Each end of a foam cutter's hot wire is held by an anchor, which also feeds in the heater current of up to 3 A. 120 a year.

- Front: it takes either a spring hook of 1.1 mm wire, 7 mm across, or a loop of 0.5 mm wire. Both must swivel freely and keep good contact.
- Mounting: it passes through an insulated stack of washers and carriage plate, 9.2 mm thick in all, with an 8.2 mm bore. The front washer is 16 mm across. An M8 lock nut, 9.2 mm high, is tightened behind to 4 N m.
- Back: a standard 4 mm laboratory plug with an 18 mm pin, pulled out by hand.

The wire pulls with up to 43 N, of which as much as 27 N can act sideways. Students change wires often, so hooking on should be easy. Dry indoor use.

One piece has to be bolt, eye and electrical socket. Brass C360 conducts well and turns cleanly from bar; nickel plating keeps the contacts bright.

A 12 mm collar bears on the front washer. Behind it the M8 shank runs back 21 mm, enough for the 9.2 mm stack and the nut, and ends in a 6 mm tail. A 4 mm hole, 20 mm deep, takes the plug. It leaves the shank hollow: the clamp of about 2,500 N puts 105 MPa into it.

In front, a 9 mm stem with a round end is milled to a 3 mm flat, so that a small hook can close round it. The 4.5 mm eye is 24 mm ahead of the collar's rear face, which leaves room for fingers and hook. Countersinks on both sides, 5.5 mm across, take off the sharp edge and give hook and loop a seat to swivel in. A sideways 27 N bends the hollow shank with about 36 MPa.

CAD program (CadQuery, mm):

```python
"""Anchor. An eye for spring or wire, a collar, an M8 shank, and a socket for the heater plug in its tail."""

import math
import cadquery as cq

ANCHOR_THREAD = 8
ANCHOR_THREAD_Z = (-6, -21)
ANCHOR_TAIL_D, ANCHOR_TAIL = 6, 25
COLLAR_D, COLLAR = 12, 3
EYE_D = 9
EYE_Z = 24
EYE_HOLE, EYE_SINK, EYE_THICK, EYE_FLATS = 4.5, 5.5, 3, 12
SOCKET_D, SOCKET_DEPTH = 4, 20  # takes a 4 mm laboratory plug
SIDES = (-1, 1)


def drilled(d, depth):
    """Half the section of a hole from z = 0 down, with the point of a 118 degree drill."""
    return [(0, 0), (d / 2, 0), (d / 2, -depth), (0, -depth - d / 2 / math.tan(math.radians(59)))]


lead_in = (ANCHOR_THREAD - ANCHOR_TAIL_D) / 2
anchor = (
    cq.Workplane("XZ")
    .moveTo(0, -ANCHOR_TAIL)
    .lineTo(ANCHOR_TAIL_D / 2, -ANCHOR_TAIL)
    .lineTo(ANCHOR_TAIL_D / 2, ANCHOR_THREAD_Z[1])
    .lineTo(ANCHOR_THREAD / 2, ANCHOR_THREAD_Z[1] + lead_in)
    .lineTo(ANCHOR_THREAD / 2, 0)
    .lineTo(COLLAR_D / 2, 0)
    .lineTo(COLLAR_D / 2, COLLAR)
    .lineTo(EYE_D / 2, COLLAR)
    .lineTo(EYE_D / 2, EYE_Z)
    .threePointArc(
        (EYE_D / 2 * math.sqrt(0.5), EYE_Z + EYE_D / 2 * math.sqrt(0.5)),
        (0, EYE_Z + EYE_D / 2),
    )
    .close()
    .revolve(360, (0, 0), (0, 1))
)

flats = (
    cq.Workplane("XY", origin=(0, 0, EYE_Z + EYE_D / 2 - EYE_FLATS))
    .pushPoints([(0, s * (EYE_THICK + EYE_D) / 2) for s in SIDES])
    .rect(2 * EYE_D, EYE_D)
    .extrude(EYE_FLATS)
)
eye_hole = cq.Workplane("XZ", origin=(0, 0, EYE_Z)).circle(EYE_HOLE / 2).extrude(EYE_THICK, both=True)
anchor = anchor.cut(flats).cut(eye_hole)

# 90 degree countersinks on both sides of the eye
anchor = (
    anchor.edges(
        cq.selectors.BoxSelector(
            (-EYE_SINK / 2, -EYE_THICK, EYE_Z - EYE_SINK / 2),
            (EYE_SINK / 2, EYE_THICK, EYE_Z + EYE_SINK / 2),
            boundingbox=True,
        )
    )
    .edges("%CIRCLE")
    .chamfer((EYE_SINK - EYE_HOLE) / 2)
)

socket = (
    cq.Workplane(cq.Plane(origin=(0, 0, -ANCHOR_TAIL), xDir=(1, 0, 0), normal=(0, 1, 0)))
    .polyline(drilled(SOCKET_D, SOCKET_DEPTH))
    .close()
    .revolve(360, (0, 0), (0, 1))
)

result = anchor.cut(socket)
```
